The housing joins a spraying drone's motor to a carbon arm tube, ground to 35 mm h8, and encloses its controller. From the crossing of arm axis (x) and rotor axis (z up), the motor stands at z = 11 on four M4 screws on a 52 mm circle, centred by its 27.98 mm bore and a 3 mm dowel at 18.5 mm radius, 135°; its wires need a 27 x 9 mm slot at x = -36, and an 8 mm vent sits at x = 22.5. The 85.6 mm board hangs with its top at z = -2.7 from four M2.5 screws on a 68 mm circle, and a thermal pad under its row of transistors, along x = -13.5, presses it upward with 90 N; a keyed cover, 93 mm across, enters 2.7 mm from z = -11, with four M2 on an 87 mm circle, all at 45°. The tube reaches from x = 54.4 to 96.4, its leads passing a 27 x 12 mm seal. Loads are 160 N of lift, 6.1 N m of roll and 5.7 N m about z, amid chemicals; 15,000 a year.

The part combines a deep room, a bored clamp and a stiff neck, so at this volume I die cast it in A380 and machine the deck, seats, bore, slit, holes and threads.

- The room's wall is 4 mm at board height, with 2° of draft; the deck is 2.5 mm. Side slides form the outer wall without draft.
- Two 2.4 mm webs at y = ±17 lead the motor's tilt into the 40 mm neck, whose flared sides are pocketed between 2.7 mm flanges.
- The clamp is a 39 mm barrel bored to 35.05 mm, with a slit 2.5 mm wide and 39 mm deep. A 10 x 29 mm window crosses the lower jaw.
- Four M3 screws, at x = 69.4 and 85.4, y = ±22, pull the jaws together. At 1,000 N each and friction of 0.15 they hold 2 x 4,000 x 0.15 x 0.0175 = 21 N m, before losses in bending the jaws.
- A 27.85 mm pilot ring centres the motor with 0.13 mm of play.

The model, in FreeCAD:

```python
"""Housing."""

import FreeCAD as App
import Part
from FreeCAD import Vector
from math import acos, atan2, cos, degrees, hypot, pi, radians, sin, sqrt, tan

LEAD_IN = 0.4
MILLED_FIT = 0.15  # nominal play of a milled fit, on the diameter
DRAFT, CAST_FILLET = 3, 0.8  # draft of the barrel's end and the clamp's window; radius along the room's ceiling
ROOM_DRAFT = 2
LENGTH = 144
DRUM_D = 95.2
HOUSING_H, NECK_W, BLEND_R, FLANGE_T = 22, 40, 36, 2.7
ARM_D, ARM_PLAY = 35, 0.05
ARM_DEPTH = 42
BARREL_D, BARREL_X, BARREL_CHAMFER, BARREL_FILLET = 39, 50.2, 2, 2.5
SLIT_W, SLIT_DEPTH = 2.5, 39
WINDOW_X, WINDOW_W, WINDOW_L = 75, 10, 29
LUG_END, LUG_PITCH, LUG_Y, LUG_R, LUG_FILLET = 11, 16, 22, 3, 3.2
EAR_Z, EAR_RELIEF_D = 7.5, 8
WALL, DECK_T, ROOM_FILLET, RIB_T, RIB_FILLET = 4, 2.5, 4.5, 2.4, 2
REBATE_D, REBATE_H, COVER_KEY_R, COVER_KEY_X = 93.2, 2.7, 2.5, 44.8
COVER_PCD = 87
COVER_BOSS_R, COVER_THREAD, BOARD_PCD, BOARD_BOSS_R, BOARD_THREAD = 4.8, 6.6, 68, 2.8, 6
WEB_X, WEB_Y = 27, 17  # two webs lead the motor's tilting moment into the neck
BRIDGE_PITCH, BLADE_L, END_RIB_Y = 25, 8, 38  # they back the board against the thermal pad
PILOT_H, PILOT_BORE = 1.5, 24
FOOT_PCD = 52
DOWEL_D = 3
DOWEL_R = 18.5
DOWEL_ANGLE = 135
DOWEL_POCKET = 1.5
PHASE_X = -36
DECK_SLOT_L = 27
DECK_SLOT_W = 9
DECK_SLOT_R = 3.2
NECK_HOLE_W, NECK_HOLE_H = 27, 12
BREATHER_X = 22.5
BREATHER_HOLE_D = 2
DRUM_R, HALF_H, BARREL_R = DRUM_D / 2, HOUSING_H / 2, BARREL_D / 2
MOUTH_X = LENGTH - DRUM_R
ARM_FLOOR_X = MOUTH_X - ARM_DEPTH
ROOM_R = DRUM_R - WALL
BLEND_Y = NECK_W / 2 + BLEND_R
BLEND_X = sqrt((DRUM_R + BLEND_R) ** 2 - BLEND_Y**2)
LUGS = [(MOUTH_X - LUG_END - k * LUG_PITCH, side * LUG_Y) for k in (0, 1) for side in (1, -1)]
SINK_X = -13.5
TIE_X = 39.1
TERMINAL_W = 5
BOARD_T = 1.6
BOARD_RISE = 6.7
BEARING_D = 28
ARM_Z = BARREL_R
RIM_Z, DECK_Z = ARM_Z - HALF_H, ARM_Z + HALF_H
CEILING_Z = DECK_Z - DECK_T
BOARD_Z = RIM_Z + BOARD_RISE
BOARD_TOP = BOARD_Z + BOARD_T
NECK_Z = BOARD_TOP + TERMINAL_W / 2
CLEAR = {2: 2.4, 2.5: 2.7, 3: 3.4, 4: 4.5, 6: 6.6}
ALONG_X = App.Rotation(Vector(1, 1, 1), 120)  # turns z to x, x to y and y to z


def polar(r, angle):
    return r * cos(radians(angle)), r * sin(radians(angle))


def bolt_circle(pcd, count=4, start=45):
    return [polar(pcd / 2, start + k * 360 / count) for k in range(count)]


def turned(outline):
    """A round piece about Z, from its section (radius, height)."""
    points = [Vector(r, 0, h) for r, h in outline]
    return Part.Face(Part.makePolygon(points + points[:1])).revolve(Vector(0, 0, 0), Vector(0, 0, 1), 360)


def along_x(shape, x=0, z=0):
    """A piece built along Z, laid along X."""
    return shape.transformed(App.Placement(Vector(x, 0, z), ALONG_X).toMatrix())


def outline(plan, z=0):
    """The edges of a plan at z.

    A plan lists the discs (x, y, r) that its outline follows, anticlockwise, with tangents between them.
    r is negative where the disc lies outside the plan, and 0 at a sharp corner.
    """
    normals = []
    for (x1, y1, r1), (x2, y2, r2) in zip(plan, plan[1:] + plan[:1]):
        lean = round((r1 - r2) / hypot(x2 - x1, y2 - y1), 12)
        normals.append(atan2(y2 - y1, x2 - x1) - acos(lean))
    edges = []
    for k, (x, y, r) in enumerate(plan):
        start, end = normals[k - 1], normals[k]
        turn = (end - start) % (2 * pi)
        if r < 0:
            turn -= 2 * pi
        points = [Vector(x + r * cos(a), y + r * sin(a), z) for a in (start, start + turn / 2, start + turn)]
        if r:
            edges.append(Part.Arc(*points).toShape())
        x, y, r = plan[(k + 1) % len(plan)]
        following = Vector(x + r * cos(end), y + r * sin(end), z)
        if (following - points[-1]).Length > 1e-6:
            edges.append(Part.makeLine(points[-1], following))
    return edges


def mirrored(plan):
    """The discs on the other side of the X axis."""
    return [(x, -y, r) for x, y, r in reversed(plan)]


def prism(plan, z, height):
    return Part.Face(Part.Wire(outline(plan, z))).extrude(Vector(0, 0, height))


def drafted(plan, z, height, angle):
    """A plan at z, extruded by height (downward if negative); it narrows by angle on its way, or widens if that is negative."""
    inset = abs(height) * tan(radians(angle))
    near = outline(plan, z)
    far = outline([(x, y, r - inset) for x, y, r in plan], z + height)
    faces = [Part.Face(Part.Wire(near)), Part.Face(Part.Wire(far))]
    for a, b in zip(near, far):
        start, end = a.valueAt(a.FirstParameter), a.valueAt(a.LastParameter)
        slant = Part.makeLine(start, b.valueAt(b.FirstParameter))
        if isinstance(a.Curve, Part.Circle):
            faces.append(slant.revolve(a.Curve.Center, a.Curve.Axis, degrees(a.LastParameter - a.FirstParameter)))
        else:
            faces.append(slant.extrude(end - start))
    return Part.makeSolid(Part.makeShell(faces))


def housing_plan(blended=True):
    fillet_y = NECK_W / 2 + LUG_FILLET
    reach = sqrt((LUG_R + LUG_FILLET) ** 2 - (fillet_y - LUG_Y) ** 2)
    side = [(MOUTH_X, NECK_W / 2, 0)]
    for x, y in LUGS:
        if y > 0:
            side += [(x + reach, fillet_y, -LUG_FILLET), (x, y, LUG_R), (x - reach, fillet_y, -LUG_FILLET)]
    if blended:
        side.append((BLEND_X, BLEND_Y, -BLEND_R))
    else:
        side.append((sqrt(DRUM_R**2 - (NECK_W / 2) ** 2), NECK_W / 2, 0))
    return side + [(0, 0, DRUM_R)] + mirrored(side)


def boss_flank(angle, side):
    """One side of the bosses at an angle: the board's boss, its corner with the cover's boss, that boss, and its fillet to the wall."""
    cover_r = COVER_PCD / 2
    across = BOARD_BOSS_R + RIB_FILLET
    along = cover_r - sqrt((COVER_BOSS_R + RIB_FILLET) ** 2 - across**2)
    fillet_r = ROOM_R - ROOM_FILLET
    spread = degrees(acos((cover_r**2 + fillet_r**2 - (COVER_BOSS_R + ROOM_FILLET) ** 2) / (2 * cover_r * fillet_r)))
    return [
        (*polar(BOARD_PCD / 2, angle), -BOARD_BOSS_R),
        (*polar(hypot(along, across), angle + side * degrees(atan2(across, along))), RIB_FILLET),
        (*polar(cover_r, angle), -COVER_BOSS_R),
        (*polar(fillet_r, angle + side * spread), ROOM_FILLET),
    ]


def room_plan():
    """The electronics room below the board, with the bosses of the cover's screws."""
    plan = []
    for angle in (45, 135, 225, 315):
        plan += [boss_flank(angle, -1)[3], *boss_flank(angle, 1)[2:], (0, 0, ROOM_R)]
    return plan


def upper_room_plans():
    """The room above the board: its screws' bosses, which run out to the wall, the two webs, and the end ribs in the row of transistors."""
    wall = (0, 0, ROOM_R)
    centre_r = ROOM_R - RIB_FILLET  # where the middle of a corner's radius can lie
    gap = RIB_T / 2 + RIB_FILLET
    boss_gap = BOARD_BOSS_R + RIB_FILLET
    boss, knee = Vector(*polar(BOARD_PCD / 2, 45)), Vector(WEB_X, WEB_Y)
    way = (knee - boss).normalize()
    normal = Vector(-way.y, way.x, 0)

    inner = boss + way * sqrt(boss_gap**2 - gap**2) - normal * gap
    low, left, right = WEB_Y - gap, SINK_X - gap, SINK_X + gap
    half = [
        (sqrt(centre_r**2 - low**2), low, RIB_FILLET),
        (WEB_X, WEB_Y, -RIB_T / 2),
        (inner.x, inner.y, RIB_FILLET),
        *boss_flank(45, 1),
        wall,
        (right, sqrt(centre_r**2 - right**2), RIB_FILLET),
        (SINK_X, END_RIB_Y, -RIB_T / 2),
        (left, sqrt(centre_r**2 - left**2), RIB_FILLET),
        wall,
        *boss_flank(135, -1)[::-1],
        *boss_flank(135, 1)[1:],
    ]
    room = [wall] + half + [wall] + mirrored(half)

    # the pockets between the webs, the bosses and the wall
    high = WEB_Y + gap
    foot = boss + normal * gap
    across = Vector(sin(radians(45)), -cos(radians(45)), 0)
    a = foot + way * ((boss_gap - foot.dot(across)) / way.dot(across))
    b = foot + way * ((high - foot.y) / way.y)
    pocket = [
        (b.x, b.y, RIB_FILLET),
        (sqrt(centre_r**2 - high**2), high, RIB_FILLET),
        wall,
        *boss_flank(45, -1)[:0:-1],
        (a.x, a.y, RIB_FILLET),
    ]
    return room, pocket, mirrored(pocket)


def deck_slot_plan():
    x, y = DECK_SLOT_W / 2 - DECK_SLOT_R, DECK_SLOT_L / 2 - DECK_SLOT_R
    return [(PHASE_X + i * x, j * y, DECK_SLOT_R) for i, j in ((-1, -1), (1, -1), (1, 1), (-1, 1))]


def housing_skin():
    """The casting's outside: drum, neck and barrel."""
    skin = prism(housing_plan(), -HALF_H, HOUSING_H)
    # the neck's sides are pocketed between two flanges
    reach = HALF_H - FLANGE_T
    groove = turned([(BLEND_R - 1, reach + 1), (BLEND_R - 1, -reach - 1), (BLEND_R + reach, 0)])
    for side in (1, -1):
        skin = skin.cut(groove.translated(Vector(BLEND_X, side * BLEND_Y, 0)))
    skin = skin.fuse(prism(housing_plan(blended=False), -HALF_H, HOUSING_H)).removeSplitter()
    # clamp barrel
    foot, top = (BARREL_X + (r - HALF_H) * tan(radians(DRAFT)) for r in (0, BARREL_R - BARREL_CHAMFER))
    barrel = turned([(0, foot), (0, MOUTH_X), (BARREL_R, MOUTH_X), (BARREL_R, top + BARREL_CHAMFER), (BARREL_R - BARREL_CHAMFER, top)])
    skin = skin.fuse(along_x(barrel)).removeSplitter()
    roots = []
    for e in skin.Edges:
        c = e.CenterOfMass
        if abs(abs(c.z) - HALF_H) < 1e-3 and abs(c.y) < BARREL_R - 3 and BARREL_X - 0.1 < c.x < MOUTH_X - 1:
            roots.append(e)
    return skin.makeFillet(BARREL_FILLET, roots)


def room_core():
    """The electronics room as the die's core forms it, from the rim up to the deck."""
    board_top, ceiling = BOARD_TOP - ARM_Z, CEILING_Z - ARM_Z
    cells = [drafted(plan, board_top, ceiling - board_top, ROOM_DRAFT) for plan in upper_room_plans()]
    reach = (BLADE_L - RIB_T) / 2
    for y in (-BRIDGE_PITCH / 2, BRIDGE_PITCH / 2):
        blade = [(SINK_X - reach, y, RIB_T / 2), (SINK_X + reach, y, RIB_T / 2)]
        cells[0] = cells[0].cut(drafted(blade, board_top, ceiling - board_top, -ROOM_DRAFT))
    cells = [c.makeFillet(CAST_FILLET, [e for e in c.Edges if abs(e.CenterOfMass.z - ceiling) < 1e-4]) for c in cells]
    lower = drafted(room_plan(), board_top, -HALF_H - board_top, -ROOM_DRAFT)
    return lower.multiFuse(cells).removeSplitter()


def window_core():
    """The window in the clamp's underside, which opens into the bore."""
    reach = (WINDOW_L - WINDOW_W) / 2
    plan = [(WINDOW_X, -reach, WINDOW_W / 2), (WINDOW_X, reach, WINDOW_W / 2)]
    below = drafted(plan, -HALF_H, HALF_H - BARREL_R - 1, -DRAFT)
    above = drafted(plan, -HALF_H, HALF_H - SLIT_W, DRAFT)
    return below.fuse(above).removeSplitter()


housing = housing_skin().cut(room_core()).cut(window_core())

# clamp: bore and slit
r = (ARM_D + ARM_PLAY) / 2
bore = turned([(0, ARM_FLOOR_X), (0, MOUTH_X), (r + LEAD_IN, MOUTH_X), (r, MOUTH_X - LEAD_IN), (r, ARM_FLOOR_X)])
housing = housing.cut(along_x(bore))
slit_y = LUG_Y + LUG_R + 1
housing = housing.cut(Part.makeBox(SLIT_DEPTH, 2 * slit_y, SLIT_W, Vector(MOUTH_X - SLIT_DEPTH, -slit_y, -SLIT_W / 2)))

# the ears are cut down for the heads of the clamp screws
for x, y in LUGS:
    ear_y = y / LUG_Y * (NECK_W / 2 + LUG_R)
    relief = Part.makeBox(LUG_PITCH - 2, 2 * LUG_R, HALF_H - EAR_Z, Vector(x - LUG_PITCH / 2 + 1, ear_y - LUG_R, EAR_Z))
    relief = relief.fuse(Part.makeCylinder(EAR_RELIEF_D / 2, HALF_H - EAR_Z, Vector(x, y, EAR_Z))).removeSplitter()
    housing = housing.cut(relief)
for x, y in LUGS:
    housing = housing.cut(Part.makeCylinder(CLEAR[3] / 2, HALF_H, Vector(x, y, 0)))
    housing = housing.cut(Part.makeCylinder(3 / 2, HALF_H, Vector(x, y, -HALF_H)))

# rebate for the cover, threads, and the hole for the neck grommet
# a key on the arm's side lets the cover in one way only
r = REBATE_D / 2
rebate = Part.makeCylinder(r, REBATE_H, Vector(0, 0, -HALF_H))
key = Part.makeCylinder(COVER_KEY_R + MILLED_FIT / 2, REBATE_H, Vector(COVER_KEY_X, 0, -HALF_H))
housing = housing.cut(rebate.fuse(key).removeSplitter())
housing = housing.cut(Part.makeCone(r + LEAD_IN, r, LEAD_IN, Vector(0, 0, -HALF_H)))
for x, y in bolt_circle(COVER_PCD):
    housing = housing.cut(Part.makeCylinder(2 / 2, REBATE_H + COVER_THREAD, Vector(x, y, -HALF_H)))
for x, y in bolt_circle(BOARD_PCD):
    housing = housing.cut(Part.makeCylinder(2.5 / 2, BOARD_THREAD, Vector(x, y, BOARD_TOP - ARM_Z)))
reach = (NECK_HOLE_W - NECK_HOLE_H) / 2
neck_hole = prism([(-reach, 0, NECK_HOLE_H / 2), (reach, 0, NECK_HOLE_H / 2)], 0, ARM_FLOOR_X - TIE_X)
housing = housing.cut(along_x(neck_hole, TIE_X, NECK_Z - ARM_Z))

# deck: pilot, motor screws, breather, dowel and the slot for the phase terminals
r, top = (BEARING_D - MILLED_FIT) / 2, HALF_H + PILOT_H
pilot = turned([(PILOT_BORE / 2 - LEAD_IN, HALF_H), (r, HALF_H), (r, top - LEAD_IN), (r - LEAD_IN, top), (PILOT_BORE / 2, top)])
housing = housing.fuse(pilot).removeSplitter()
for x, y in bolt_circle(FOOT_PCD):
    housing = housing.cut(Part.makeCylinder(CLEAR[4] / 2, DECK_T, Vector(x, y, HALF_H - DECK_T)))
housing = housing.cut(Part.makeCylinder(BREATHER_HOLE_D / 2, DECK_T, Vector(BREATHER_X, 0, HALF_H - DECK_T)))
housing = housing.cut(prism(deck_slot_plan(), HALF_H - DECK_T, DECK_T))
dowel = Vector(*polar(DOWEL_R, DOWEL_ANGLE), HALF_H - DOWEL_POCKET)
housing = housing.cut(Part.makeCylinder((DOWEL_D + 0.2) / 2, DOWEL_POCKET, dowel))

result = housing.removeSplitter()
Part.show(result)
```
